This is the rotating output of a robot's last joint, where users bolt their tools; 500 a year.

Measure back from the tool face. That face follows ISO 9409-1-31.5-4-M5: Ø40 rim, four M5 and a 5 mm pin hole on Ø31.5, Ø20 recess. A 40 × 47 × 4 lip seal lies 13 to 17 mm back and runs directly on this part. A 25 × 41 × 8 crossed roller bearing lies 19 to 27 mm back; its inner ring belongs to this part and must be clamped without play.

Behind it comes a Ø29 hub with a Ø6 spigot 2 mm long, six M3 screws on Ø12 and two 2 mm dowels on Ø15. The hub brings up to 8.3 N m. The load is 3 kg, centred 80 mm ahead of the face. Users also need a visible zero mark.

The seal rubs on this part and the bearing sets its accuracy, so I use C45, turned and drilled. The Ø40 seal track is hardened, then ground together with the Ø25 bearing seat, so both run true to each other.

The Ø40 rim runs 16.5 mm back, under the seal's lip. A Ø30 shoulder follows and backs the bearing's inner ring without touching the outer one. The seat is nominally 7.99 mm long for the 8 mm ring. Its end is ground last, to the measured ring, so that the hub nips the ring by 0.01 mm before it seats on the flange.

The rear end has a Ø6 bore for the hub's spigot, six M3 threads 7 mm deep and two dowel holes. An M2.5 thread in the rim takes a small screw as the zero mark.

The part in build123d (millimetres):

```python
"""Tool flange of J6, the robot's last joint. The tool face lies at z = 90 and looks toward +z; the brief's distances run back from it, toward -z."""

import math
from typing import NamedTuple
from build123d import *

FLANGE_D = 90
LEAD = 0.5
PITCH = {2: 0.4, 2.5: 0.45, 3: 0.5, 4: 0.7, 5: 0.8, 6: 1, 8: 1.25}


class Cup(NamedTuple):
    """Strain wave component set; z = 0 is the circular spline's face on the cup's side."""
    od: float
    width: float
    pcd: float
    screw: float
    low: float
    pd: float
    boss: float
    boss_t: float
    bore: float
    boss_pcd: float
    boss_screw: float
    pin_pcd: float
    pin: float
    pin_l: float
    pin_head: float
    hub: float
    hub_top: float
    shaft: float
    set_screw: float


CUP11 = Cup(40, 5, 35, 2.5, -17.2, 28, 18, 2.4, 6, 12, 3, 15, 2, 10, 7.5, 12.5, 8.6, 5, 2)
CROSSED_ROLLER_BEARING_D = 25  # bore
CROSSED_ROLLER_BEARING_OD = 41  # outer diameter
CROSSED_ROLLER_BEARING_B = 8  # width
ROLLER = CROSSED_ROLLER_BEARING_D, CROSSED_ROLLER_BEARING_OD, CROSSED_ROLLER_BEARING_B
NOSE_END = 77
J6_RING = 63
SEAL = (40, 47, 4)
HUB_NIP = 0.01  # the tool flange's end is ground to suit its bearing: the J6 hub nips the inner ring by so much, and seats on the flange
TOOL_D, TOOL_PCD, TOOL_RECESS, TOOL_PIN = 40, 31.5, 20, 5  # ISO 9409-1-31.5-4-M5
X, Y, Z = Vector(1, 0, 0), Vector(0, 1, 0), Vector(0, 0, 1)
CENTRE = [(0, 0)]


def facing(origin, normal, across=X):
    return Plane(origin=origin, x_dir=across, z_dir=normal)


def polar(r, angle):
    return r * math.cos(math.radians(angle)), r * math.sin(math.radians(angle))


def bolt_circle(pcd, count, start=0):
    return [polar(pcd / 2, start + 360 * k / count) for k in range(count)]


def outline(corners):
    """A face through the corners (x, y) or (x, y, radius)."""
    points, stops = [Vector(c[0], c[1]) for c in corners], []
    for k, corner in enumerate(corners):
        p, r = points[k], corner[2] if len(corner) > 2 else 0
        a, b = (points[k - 1] - p).normalized(), (points[(k + 1) % len(points)] - p).normalized()
        half = math.acos(max(-1, a.dot(b))) / 2
        stops.append((p + a * (r / math.tan(half)), p + (a + b).normalized() * (r / math.sin(half) - r), p + b * (r / math.tan(half))) if r else (p,))
    edges = []
    for stop, following in zip(stops, stops[1:] + stops[:1]):
        if len(stop) == 3:
            edges.append(Edge.make_three_point_arc(*stop))
        if (stop[-1] - following[0]).length > 1e-6:
            edges.append(Edge.make_line(stop[-1], following[0]))
    face = Face(Wire(edges))
    return face if face.normal_at().Z > 0 else outline(corners[::-1])


def oblong(x0, x1, y0, y1, r=0):
    return outline([(x0, y0, r), (x1, y0, r), (x1, y1, r), (x0, y1, r)])


def spun(corners, plane=Plane.XY):
    """A solid of revolution about the plane's normal, from corners (radius, height[, edge radius])."""
    return plane * Solid.revolve(Plane.XZ * outline(corners), 360, Axis.Z)


class Cut(NamedTuple):
    """Round machined features on one face: a fitting "seat", a "recess", a drilled "hole", a flat-bottomed "sink", a reamed "pin" hole, a blind "tap" or a "through tap"."""
    name: str
    kind: str
    face: Plane
    at: list
    d: float
    depth: float


def drill_depth(cut):
    """How deep the drill's full diameter goes under a blind thread or pin hole."""
    return cut.depth + (3 * PITCH[cut.d] if cut.kind == "tap" else 1)


def cutters(cuts):
    """The metal that the cuts take away."""
    solids = []
    for cut in cuts:
        r, above = cut.d / 2, 4 if cut.kind in ("recess", "sink") else 0.5
        side = [(r + LEAD, above), (r + LEAD, 0), (r, -LEAD)] if cut.kind == "seat" else [(r, above)]
        floor = [(r, -cut.depth), (0, -cut.depth)]
        if cut.kind in ("tap", "pin"):
            core = r - (PITCH[cut.d] / 2 if cut.kind == "tap" else 0.1)
            floor[1:] = [(core, -cut.depth), (core, -drill_depth(cut)), (0, -drill_depth(cut) - core * math.tan(math.radians(20)))]
        tool = spun([(0, above), *side, *floor])
        solids += [cut.face * Pos(p[0], p[1]) * tool for p in cut.at]
    return solids


class Turned(NamedTuple):
    """From start along z: steps (diameter, end) outside and inside, then holes, and flats (radius, from, to) toward +x."""
    start: float
    outer: list
    inner: list = []
    cuts: list = []
    flats: list = []
    edge: float = 0.3


def stepped(start, steps, way, edge):
    """The line (radius, z) of a row of steps, with each outside corner chamfered; way is 1 on a shaft and -1 in a bore."""
    line = []
    for k, (d, end) in enumerate(steps):
        r, begin = d / 2, steps[k - 1][1] if k else start
        line += [(r - way * edge, begin), (r, begin + edge)] if k == 0 or way * (d - steps[k - 1][0]) > 2 * edge else [(r, begin)]
        line += [(r, end - edge), (r - way * edge, end)] if k == len(steps) - 1 or way * (d - steps[k + 1][0]) > 2 * edge else [(r, end)]
    return line


def end_face(z, way=1):
    return facing((0, 0, z), Z * way)


def cup_pins(cup):
    """The cup's bore centres it, so its dowels have diamond heads: they only key it against an overload."""
    return bolt_circle(cup.pin_pcd, 2, 90)


TOOL_SCREWS, TOOL_PIN_AT = bolt_circle(TOOL_PCD, 4, 45), [(TOOL_PCD / 2, 0)]
TOOL_MARK = facing((TOOL_D / 2, 0, NOSE_END + 3), X, Y)  # a screw in the rim marks J6's zero
TOOL_FLANGE = Turned(J6_RING + HUB_NIP, [(ROLLER[0], J6_RING + ROLLER[2]), (30, NOSE_END - SEAL[2] + 0.5), (TOOL_D, FLANGE_D)], cuts=[
    Cut("tool recess", "seat", end_face(FLANGE_D), CENTRE, TOOL_RECESS, 14), Cut("tool screws", "tap", end_face(FLANGE_D), TOOL_SCREWS, 5, 9),
    Cut("tool pin", "pin", end_face(FLANGE_D), TOOL_PIN_AT, TOOL_PIN, 6), Cut("hub pilot", "pin", end_face(J6_RING + HUB_NIP, -1), CENTRE, CUP11.bore, 3),
    Cut("cup screws", "tap", end_face(J6_RING + HUB_NIP, -1), bolt_circle(CUP11.boss_pcd, 6), CUP11.boss_screw, 7),
    Cut("cup dowels", "pin", end_face(J6_RING + HUB_NIP, -1), cup_pins(CUP11), CUP11.pin, 3), Cut("zero mark", "tap", TOOL_MARK, CENTRE, 2.5, 7)])
piece = TOOL_FLANGE

inner = stepped(piece.start, piece.inner, -1, piece.edge) or [(0, piece.start), (0, piece.outer[-1][1])]
with BuildPart() as part:
    revolve(Plane.XZ * outline(stepped(piece.start, piece.outer, 1, piece.edge) + inner[::-1]), Axis.Z)
    for cut in piece.cuts:
        add(cutters([cut]), mode=Mode.SUBTRACT)
    for r, start, end in piece.flats:
        extrude(Plane.YZ.offset(r) * oblong(-5, 5, start, end), 5, mode=Mode.SUBTRACT)

result = part.part
```
